- It gives a toy's turning waist a light drag, so that the upper body stays where a child turns it.
- It works in a 0.5 mm gap. Below is a flat washer, 9 mm across; above is a fixed bearing ring, 5.7 mm inside and 7.7 mm outside.
- A 5.5 mm spigot passes through the middle.
- The walls round it are 9.4 mm apart.
- Wanted force in that gap: 1.5 to 2.5 N.
- A hard pull on the toy closes the gap completely. The force must come back afterwards.
- The waist turns endlessly by hand, dry.
- 200,000 a year.

About 2 N in a gap of half a millimetre calls for very thin material. The spring is a 9 mm disc of 0.12 mm spring steel with a 5.7 mm hole, blanked from hardened strip and then bowed. Its rim rests on the washer and its crest rubs under the bearing ring.

It stands 0.9 mm high when free and 0.5 mm as fitted, for an estimated 1.9 N, to be tested.

The bow is spread over 7 mm of width, with straight wings beyond it. Its free radius is then about 12.7 mm, and pressing it flat stresses the surface to 206,000 x 0.06 / 12.7 = 970 MPa, which hardened spring strip takes without a set. A sharp crease would strain the steel far more. A phosphate coat suits the dry rubbing.

CAD program (FreeCAD, mm):

```python
"""Waist spring. A disc of spring strip, bowed across its hole, as fitted: its rim on z = 0 and its crest along X"""

from math import atan, cos, degrees, radians, sin, tan
import FreeCAD as App
import Part
from FreeCAD import Vector

WAIST_HOLE = 5.7
SPRING_D, SPRING_T = 9, 0.12
BOW_W = 7  # it is bowed over this width, so that it springs back when a pull on the torso presses it flat
SPRING_GAP = 0.5


def polar(radius, angle, about):
    return about + Vector(0, radius * cos(radians(angle)), radius * sin(radians(angle)))


def folded(left, apex, right, slope, radius, thickness):
    """The section of sheet that is bent along these corners of its middle line."""
    centre = apex - Vector(0, 0, (radius + thickness / 2) / cos(radians(slope)))
    outer = [polar(radius + thickness, 90 + a, centre) for a in (slope, 0, -slope)]
    inner = [polar(radius, 90 + a, centre) for a in (-slope, 0, slope)]
    left_top, left_bottom = (polar(t, 90 + slope, left) for t in (thickness / 2, -thickness / 2))
    right_top, right_bottom = (polar(t, 90 - slope, right) for t in (thickness / 2, -thickness / 2))
    return Part.Face(Part.Wire([
        Part.LineSegment(left_top, outer[0]).toShape(),
        Part.Arc(*outer).toShape(),
        Part.LineSegment(outer[2], right_top).toShape(),
        Part.LineSegment(right_top, right_bottom).toShape(),
        Part.LineSegment(right_bottom, inner[0]).toShape(),
        Part.Arc(*inner).toShape(),
        Part.LineSegment(inner[2], left_bottom).toShape(),
        Part.LineSegment(left_bottom, left_top).toShape(),
    ]))


def wing_slope(rise):
    """Degrees at which the straight wings leave the spring's bow, when its crest stands so much over its rim."""
    return degrees(atan(rise / (SPRING_D / 2 - BOW_W / 4)))


def bow_radius():
    """Inside, as fitted."""
    return (BOW_W / radians(wing_slope(SPRING_GAP - SPRING_T)) - SPRING_T) / 2


slope = wing_slope(SPRING_GAP - SPRING_T)
apex = Vector(0, 0, (SPRING_T + SPRING_D * tan(radians(slope))) / 2)
section = folded(polar(SPRING_D, 180 + slope, apex), apex, polar(SPRING_D, -slope, apex), slope, radius=bow_radius(), thickness=SPRING_T)
strip = section.translated(Vector(-SPRING_D, 0, 0)).extrude(Vector(2 * SPRING_D, 0, 0))
base = Vector(0, 0, -SPRING_D / 2)
spring = strip.common(Part.makeCylinder(SPRING_D / 2, SPRING_D, base))
spring = spring.cut(Part.makeCylinder(WAIST_HOLE / 2, SPRING_D, base))

result = spring
Part.show(result)
```
